- The front and right wall of a wash cabinet, 60 a year. Splashes of water and solvent.
- Datum: x from the machine's middle, y back from the cabinet's front, z up from the bench.
- Floor: top at z = 70, M4 threads at (-119, 60) and (-119, 300).
- The left wall ends at y = 1.2, its outside at x = -426. The back wall ends at x = -87.2, y 363.8 to 365.
- A top plate with the wash tank rests at z = 312; it has 4.5 holes at (-412, 21) and (-100, 21).
- A neighbouring console starts at x = -85.4. Leads cross to it through a 20 grommet at y = 208, z = 125.
- A drip tray parks at x -112 to -88, y 66 to 345, z 297 to 309, and leaves to the right. Its carrier reaches in from behind. A finger must get at the tray's front end, and the parked tray must be parted from the cabinet's inside.
- The tank's side is at x = -114.8.

Both walls are one piece of 1.2 mm DC01, laser cut and folded, so the corner that faces the user is a bend. It is welded to the back and left walls and powder coated with them.

The top edge folds back 30 mm and takes two M4 press nuts under the top plate's holes. The foot of the right wall folds in 42 mm, enough to reach the floor's threads 33 mm from the outside.

The tray has to pass through the right wall, so that wall is cut away from y = 46 to its back end, between z = 293 and 312. This leaves 20 mm before the tray's front end for a finger. The finger meets the cut edges of the wall and the shelf there, which would be sharp if they were left square. So these edges are broken 0.2 to 0.3 mm by brush, on both faces of the flat blank before it is folded. The brush keeps off the press nuts' holes, because the nuts grip in the metal at their edges. The wall's cut edge folds in as a shelf 27 mm wide. It runs 4 mm under the tray, reaches past its far edge, and stops 1.8 mm short of the tank. So the niche has a floor without another piece.

CAD program (build123d, mm):

```python
"""Cabinet front. The front and the right wall."""

import math
from build123d import *

SKIN = 1.2
HALF = 426
FLOOR_Z = 70
PORTAL_Y = 365
CABINET_X, CABINET_Z = -86, 312
CABINET_SCREWS = [(-400, 120), (-400, 276), (-119, 60), (-119, 300)]
TOP_SCREWS = [(-412, 21), (-100, 21)]
FOOT_FLANGE = 42
GROMMET_AT = (208, 125)
NICHE_Y, NICHE_Z, NICHE_W = 46, 293, 27  # a shelf parts the parked tray from the cabinet; a finger gets in before the tray's nose
CLEAR = {3: 3.4, 4: 4.5, 5: 5.5, 6: 6.6}
CLINCH = {3: (4.2, 6.3, 1.5), 4: (5.4, 7.9, 2), 6: (8.7, 11, 4)}  # hole, body, height
X, Y, Z = Vector(1, 0, 0), Vector(0, 1, 0), Vector(0, 0, 1)
CUT = Mode.SUBTRACT
BASE = (Align.CENTER, Align.CENTER, Align.MIN)


def slab(x, y, z, mode=Mode.ADD):
    """A block between the limits x, y and z."""
    with Locations((sum(x) / 2, sum(y) / 2, sum(z) / 2)):
        Box(abs(x[1] - x[0]), abs(y[1] - y[0]), abs(z[1] - z[0]), mode=mode)


def rods(points, way, d, length, mode=Mode.ADD):
    with Locations(*[Plane(p, z_dir=way) for p in points]):
        Cylinder(d / 2, length, align=BASE, mode=mode)


def holes(points, way, d, depth):
    rods(points, way, d, depth, CUT)


def outline(plane, points, radius=0):
    with BuildSketch(plane) as sketch:
        Polygon(*points, align=None)
        if radius:
            fillet(sketch.vertices(), radius)
    return sketch.sketch


def flange(a, b, out, up, height, t, angle=90, relief=(0, 0), wider=(0, 0)):
    """Folds a flange along the outer corner a-b of a wall that runs toward out, turning toward up.
    relief: width of the notch beside each end; wider: how far the flat reaches past each end."""
    a, b = Vector(a), Vector(b)
    along, length = (b - a).normalized(), (b - a).length
    setback = 2 * t * math.tan(math.radians(angle / 2))
    at = lambda s: Plane(a + along * s, out, out.cross(up))
    way = lambda s, n: (s * math.cos(math.radians(angle)) - n * math.sin(math.radians(angle)), s * math.sin(math.radians(angle)) + n * math.cos(math.radians(angle)))
    strip = lambda s, back: outline(at(s), [(-back, 0), (t, 0), (t, t), (-back, t)])
    extrude(strip(0, setback), length, along, mode=CUT)
    for start, width in ((-relief[0], relief[0]), (length, relief[1])):
        if width:
            extrude(strip(start, setback + t / 2), width, along, mode=CUT)
    with BuildSketch(at(0)) as bend:
        with BuildLine():
            inner, outer = (CenterArc((-setback, 2 * t), r, -90, angle) for r in (t, 2 * t))
            Line(inner @ 0, outer @ 0)
            Line(inner @ 1, outer @ 1)
        make_face()
    extrude(bend.sketch, length, along)
    extrude(outline(at(-wider[0]), [way(setback, 0), way(height, 0), way(height, t), way(setback, t)]), length + sum(wider), along)


def at_z(points, z):
    return [(x, y, z) for x, y in points]


def at_x(points, x):
    return [(x, y, z) for y, z in points]


RELIEF = (1.5, 1.5)

with BuildPart() as wall:
    slab((-HALF, CABINET_X), (0, SKIN), (FLOOR_Z, CABINET_Z))
    flange((CABINET_X, 0, FLOOR_Z), (CABINET_X, 0, CABINET_Z), X, Y, PORTAL_Y, SKIN)
    flange((5 - HALF, 0, CABINET_Z), (CABINET_X - 6, 0, CABINET_Z), Z, Y, 30, SKIN, relief=RELIEF)
    flange((CABINET_X, 40, FLOOR_Z), (CABINET_X, PORTAL_Y - 25, FLOOR_Z), -Z, -X, FOOT_FLANGE, SKIN, relief=RELIEF)
    # the drip tray's niche: its cut edges and the shelf's are broken 0.2 to 0.3 by brush; they are drawn square
    slab((CABINET_X - SKIN, CABINET_X), (NICHE_Y, PORTAL_Y), (NICHE_Z, CABINET_Z), CUT)
    flange((CABINET_X, NICHE_Y + 2, NICHE_Z), (CABINET_X, PORTAL_Y - 2, NICHE_Z), Z, -X, NICHE_W, SKIN, relief=(2, 2))
    holes(at_z(TOP_SCREWS, CABINET_Z), -Z, CLINCH[4][0], SKIN)
    holes(at_z(CABINET_SCREWS[2:], FLOOR_Z), Z, CLEAR[4], SKIN)
    holes(at_x([GROMMET_AT], CABINET_X), -X, 20, SKIN)

result = wall.part
```
